This piece carries a servo motor on a robot's shoulder reducer and closes the reducer's oil room. The shaft is level. Datum is the reducer's outer face, on its axis.

Reducer side: a pilot of 276 mm diameter stands 4 mm out, a ring that is open to the oil inside 260 mm, and there are eight tapped M12 holes on a 306 mm circle, the first 22.5° above level. The heads of the reducer's own screws leave a radius of 178 mm free.

Motor side: the motor's face must lie 32 mm from the datum, so that its gear reaches the right depth. It has a 130 mm spigot, 3.5 mm high, and four M10 screws on a 165 mm circle, at 45° to level. The motor weighs 22 kg and its peak torque is about 60 Nm.

Oil is filled to 57 mm above the axis and must be drainable with the arm in place. None may leak out. We need 4,000 a year.

Nothing here is highly loaded; what counts is two true faces and no leaks. A round plate in grey iron, sand cast, then faced and bored from both sides, is cheap and stiff enough.

It is 348 mm across, inside the free radius. The rim is only 19 mm thick, and a boss of about 210 mm rises to the 32 mm that the motor needs. The M12 heads sit in counterbores in the rim, with 11 mm of iron under them.

A 276 mm recess, 5 mm deep, centres the plate on the pilot, and a 130 mm bore centres the motor. Each has a groove for a 2 mm O-ring. The motor's M10 holes are blind, so oil can't creep along the threads. But the bore is open and the oil stands above the motor's shaft, so these alone would let it into the motor and its brake, and an oiled brake may not hold the arm. A seal in this plate couldn't run on the shaft: the key starts 6 mm from the motor's face, only 2.5 mm beyond the spigot. So the motor's designer is asked to order it with a rotary seal on its 28 mm shaft, inside the motor's flange, with the lip toward the reducer and fit to stand under oil, not just to keep out splashes. The plate's open bore suits that seal as it is.

Two M10 plugs lie 123 mm from the axis. One is straight below it for draining. The other is 30° above level, so the lower edge of its 8.5 mm hole, 57 mm above the axis, shows the right oil height.

The part in CadQuery (millimetres):

```python
"""Motor plate."""

import math
import cadquery as cq

GLAND_W = 2.7
GLAND_DEPTH = 1.6
MOTOR_CIRCLE, MOTOR_SPIGOT = 165, 130


def polar(r, angle):
    return r * math.cos(math.radians(angle)), r * math.sin(math.radians(angle))


def rim(r):
    """Picks the circular edge of that radius."""
    return lambda e: e.geomType() == "CIRCLE" and abs(e.radius() - r) < 0.01


MOTOR_PLATE_H, MOTOR_PLATE_PILOT = 32, 276
FLANGE_H = 19
OIL_PLUGS = [polar(123, 30), polar(123, -90)]  # fill to this level; drain

plate = (
    cq.Workplane("XZ")
    .polyline([(0, 0), (174, 0), (173, FLANGE_H), (107, FLANGE_H), (105, MOTOR_PLATE_H), (0, MOTOR_PLATE_H)])
    .close()
    .revolve(360, (0, 0, 0), (0, 1, 0))
)
plate = plate.edges().filter(rim(173)).fillet(3)
plate = plate.edges().filter(rim(107)).fillet(4)

# pilot recess with its O-ring gland
plate = (
    plate.copyWorkplane(cq.Workplane("XY"))
    .circle(MOTOR_PLATE_PILOT / 2)
    .cutBlind(5)
    .copyWorkplane(cq.Workplane("XY"))
    .circle(MOTOR_PLATE_PILOT / 2 + GLAND_W)
    .cutBlind(GLAND_DEPTH)
)

# motor seat: the bore is open to the oil; the motor must be ordered with a shaft seal that closes it
plate = (
    plate.copyWorkplane(cq.Workplane("XY", origin=(0, 0, MOTOR_PLATE_H)))
    .cboreHole(MOTOR_SPIGOT, MOTOR_SPIGOT + 2 * GLAND_W, GLAND_DEPTH)
    .polarArray(MOTOR_CIRCLE / 2, 45, 360, 4)
    .hole(8.5, 22)
    .polarArray(MOTOR_CIRCLE / 2, 45, 360, 4)
    .hole(10, 19)
)

# flange screws (M12) and oil plugs (M10)
plate = (
    plate.copyWorkplane(cq.Workplane("XY", origin=(0, 0, FLANGE_H)))
    .polarArray(153, 22.5, 360, 8)
    .cboreHole(13.5, 20, FLANGE_H - 11)
    .pushPoints(OIL_PLUGS)
    .cboreHole(10, 18, FLANGE_H - 18)
)

result = plate
```
